If a robot fails on a job, a line is hooked to its nose and the robot is dragged back with its drive locked, which takes about 800 N straight ahead. The line needs something to go round. Two M6 bolts are provided in the middle of the nose, one 77 mm above the other: the lower passes through a 16 mm guard tube that runs across the nose, the upper through a spacer of 16 mm diameter, and the tube's front and the spacer's end lie in one upright plane, 19 mm in front of the nose's cover. The part sits outdoors in rain and mud; each robot has one, so 25 a year are enough.

With two bolts in one plane, a flat bar across them makes a staple, and the line passes through the 19 mm behind it. No bending or welding is needed, so it is simply cut by laser from 6 mm plate.

The load case is a beam supported at both ends and pulled in the middle: 800 × 77/4 = 15.4 N m. The bar is 12 mm wide, so its section modulus is 12 × 6²/6 = 72 mm³ and the stress 214 MPa. Ordinary S235 would leave only a tenth in hand; S355 leaves a factor of about 1.65 for the same cut.

At the ends the outline widens to 20 mm circles round 6.6 mm holes. That leaves 13.4 mm of metal beside each hole, more than in the bar, and covers the end of the spacer; on the tube, which is round, the link bears along a line. With the line in the middle each bolt carries 400 N. If the line slides to one end, the nearer bolt takes almost all of the 800 N, which is still only 800/20.1 = 40 MPa in an M6. The edges are tumbled before painting, so that they don't cut the line.

The part in FreeCAD (millimetres):

```python
"""Tow link. An upright staple, bolted at both ends; a tow line goes round it.

Drawn lying flat: y points up on the robot, the origin is the lower hole, and z = 0 is the face against tube and spacer.
"""

import FreeCAD as App
import Part
from FreeCAD import Vector

CLEAR = {3: 3.2, 4: 4.5, 5: 5.5, 6: 6.6, 8: 9, 10: 11}  # clearance holes
TOW_LINK_L = 77
TOW_LINK_T = 6


def holes(shape, diameter, points, thickness):
    """Round holes through a plate that lies on z = 0."""
    tools = [Part.makeCylinder(diameter / 2, thickness + 2, Vector(x, y, -1)) for x, y in points]
    return shape.cut(tools)


def panel(x0, x1, y0, y1, thickness):
    """A rectangular plate on z = 0, by its edges."""
    return Part.makeBox(x1 - x0, y1 - y0, thickness, Vector(x0, y0, 0))


ends = [(0, 0), (0, TOW_LINK_L)]
link = panel(-6, 6, 0, TOW_LINK_L, TOW_LINK_T)
link = link.multiFuse([Part.makeCylinder(10, TOW_LINK_T, Vector(x, y, 0)) for x, y in ends])
link = link.removeSplitter()
link = holes(link, CLEAR[6], ends, TOW_LINK_T)

result = link
Part.show(result)
```
